A grinder's rotary table stands on three supports, two of which must be adjustable in height; this part sets the height in each of those two. Take the axis of an upright M20 stud and the flat iron slide under it as datum. The part lies on the slide, round the stud. On it rests a hardened seat, 50 mm across with a 23.2 mm bore, whose underside is 48 mm above the slide at mid-setting and can follow a slight slope. An M10 × 1 screw, held endways, comes from the front 20 mm above the slide and ends 20 mm before the stud's axis.

The support must move at least 0.14 mm up and down, by no more than 0.025 mm a turn, and stay where it is set. It carries up to 10 kN. The place is dry. Nothing may reach more than 70 mm in front of the stud's axis. We need 48 a year.

The screw advances 1 mm a turn, so a wedge with a slope of 1:50 lifts 0.02 mm. A travel of 8 mm each way then gives ±0.16 mm. The slope of 0.02 is far below the friction of oiled steel, so the wedge locks itself.

The slot for the stud is 21 mm wide and 37 mm long: 0.5 mm clear at each side, and 8 mm of travel each way with the same end clearance. The body is 56 mm wide, under the 50 mm seat. Behind the stud it reaches 34 mm, which still covers the seat's 25 mm radius after 8 mm of travel. In front it reaches 48 mm, to make room for the thread; at least 18 mm of screw stays engaged.

With the slot taken off, the seat bears on about 1,250 mm²: 10,000 / 1,250 = 8 MPa. 42CrMo4 takes this easily and resists wear. The block is milled, and its sloping top is ground because the seat slides on it.

The model, in CadQuery:

```python
"""Tilt wedge."""

import cadquery as cq

TILT_H = 60
BALL_SET_H = 12
WEDGE_W, WEDGE_Y, WEDGE_SLOPE, WEDGE_TRAVEL, WEDGE_SLOT = 56, (-48, 34), 1 / 50, 8, 21
TILT_SCREW_Z = 20
FINE_10 = (10, 1)


def make_tilt_wedge():
    """Slides under the seat. A turn of its screw lifts 0.02, and the slope locks itself"""
    front, back = WEDGE_Y
    d, pitch = FINE_10
    return (
        cq.Workplane("YZ")
        .polyline([(front, 0), (back, 0), *[(y, TILT_H - BALL_SET_H + y * WEDGE_SLOPE) for y in (back, front)]])
        .close()
        .extrude(WEDGE_W / 2, both=True)
        .faces("<Z")
        .workplane(origin=(0, 0, 0))
        .slot2D(2 * WEDGE_TRAVEL + WEDGE_SLOT, WEDGE_SLOT, 90)
        .cutThruAll()
        .faces("<Y")
        .workplane(origin=(0, front, TILT_SCREW_Z))
        .hole(d, 32)
    )


result = make_tilt_wedge()
```
